The cable end of a conveyor drum motor rests in its bracket on a cap that stands still and that fitters can change from outside. Distances run outward from the drum's turning end face.

The bracket reaches from 4 to 24 mm. Its slot is 21 mm wide with plus tolerance, made for flatted caps 35 mm across and 20 mm long. The motor's steel shaft is 15.95 mm across and ends at 16 mm; from 1 mm inside the drum's face it widens to 17 mm at the seal. It has a flat, 0.5 mm deep and 8 mm long, centred at 9 mm. Round the shaft the drum's face has a recess 47 mm across and 2.5 mm deep, with an oil seal at its floor.

The cap passes 1,000 N of belt load to the bracket, and keeps the shaft from turning against 1.1 Nm. A 7 mm cable comes out of the shaft's end and has to leave either straight on or to one side. The place gets splashed. Volume is 20,000 a year.

Flats, flange and cable slot can all come out of one die, so the cap is cast in aluminium A380; only the bore and the screw hole are machined. Draft takes the flats from 21 mm at the root to 20.65 mm at the tip, which still enters the slot.

The bore is 16 mm, a slide fit on the shaft. An M8 thread 9 mm out takes a set screw that bears on the shaft's flat. It enters from the round side, because beside the flats the wall is only 2.5 mm.

The 45 mm flange dips 1.5 mm into the drum's recess and shields the seal from splashes. Its shoulder ends 3 mm out, 1 mm short of the bracket.

A slot 9.5 mm wide and 7.5 mm deep opens the end and one side for the cable. The cable can't turn aside within it: from the shaft's end to the cap's there are only 7 mm, the cable's own thickness. To leave to one side, it has to bow out past the bracket first. At an inside radius of four diameters, 28 mm, it reaches 16 + 28 + 7 = 51 mm, so the conveyor's designer is asked to keep 27 mm free beyond the bracket. The slot lets the bend begin right at the shaft's end. Four pockets core out the thick corners. They stop short of the thread and the slot, and a flute in the bore thins the wall on the screw's side.

CAD program (CadQuery, mm):

```python
"""Open cap."""

import math

import cadquery as cq

CAP_D, CAP_FLATS, CAP_L, FLANGE_D, FLANGE, SHOULDER_D = 35, 21, 20, 45, 3, 36
SET_D, SET_AT, EXIT_W, EXIT_DEEP = 8, 9, 9.5, 7.5
CAP_BORE = 16
CAP_SUNK = 1.5
OPEN_END = 16
POCKET_D, POCKET_X, POCKET_Y, SHORT_POCKET_TO = 5, 11.7, 6.4, 13.5
SET_POCKET_TO, FLUTE_D, FLUTE_AT = 5.5, 8, 6


def revolved(*corners):
    """A solid about z, from its section's corners: (r, z)."""
    return cq.Workplane("XZ").polyline(corners).close().revolve()


def lean(depth):
    """How far a die casting's inside wall leans over its depth; an outside wall takes half."""
    return abs(depth) ** 0.5 / 6


def blank_cap():
    y = CAP_FLATS / 2
    x = math.sqrt((CAP_D / 2) ** 2 - y**2)
    return (
        cq.Workplane("XY", origin=(0, 0, FLANGE))
        .moveTo(-x, -y)
        .lineTo(x, -y)
        .threePointArc((CAP_D / 2, 0), (x, y))
        .lineTo(-x, y)
        .threePointArc((-CAP_D / 2, 0), (-x, -y))
        .close()
        .extrude(CAP_L, taper=0.5)
        .faces(">Z")
        .edges()
        .fillet(0.6)
        .union(revolved((0, -CAP_SUNK), (FLANGE_D / 2, -CAP_SUNK), (FLANGE_D / 2 - 0.1, 0.2), (SHOULDER_D / 2, FLANGE), (0, FLANGE)))
    )


def cap_bore(depth):
    r = CAP_BORE / 2
    return revolved((0, -CAP_SUNK), (r + 0.5, -CAP_SUNK), (r, 0.5 - CAP_SUNK), (r, depth), (0, depth))


def pocket(d, x, y, top):
    """A round pocket from the underside, narrowing to its top."""
    depth = top + CAP_SUNK
    return cq.Workplane(obj=cq.Solid.makeCone(d / 2, d / 2 - lean(depth), depth, pnt=cq.Vector(x, y, -CAP_SUNK)))


def open_cap_pockets():
    """The corner pockets end short of the set screw's thread and the cable's slot; a flute in the bore thins the wall on the screw's side."""
    pockets = pocket(FLUTE_D, -FLUTE_AT, 0, OPEN_END)
    for x, top in ((-POCKET_X, SET_POCKET_TO), (POCKET_X, SHORT_POCKET_TO)):
        for y in (-POCKET_Y, POCKET_Y):
            pockets = pockets.union(pocket(POCKET_D, x, y, top))
    return pockets


def set_hole():
    return cq.Workplane("YZ").center(0, SET_AT).circle(SET_D / 2).extrude(-CAP_D)


def cable_exit():
    """The cable's slot, open at the end and on one side; the cable's bend needs more room than it has."""
    taper = 3.5
    floor_w = EXIT_W - 2 * EXIT_DEEP * math.tan(math.radians(taper))
    return (
        cq.Workplane("XY", origin=(CAP_D / 4, 0, FLANGE + CAP_L - EXIT_DEEP))
        .slot2D(CAP_D / 2 + floor_w, floor_w)
        .extrude(EXIT_DEEP + 1, taper=-taper)  # runs out above the top
    )


result = (
    blank_cap()
    .cut(cap_bore(OPEN_END))
    .cut(open_cap_pockets())
    .cut(set_hole())
    .cut(cable_exit())
)
```
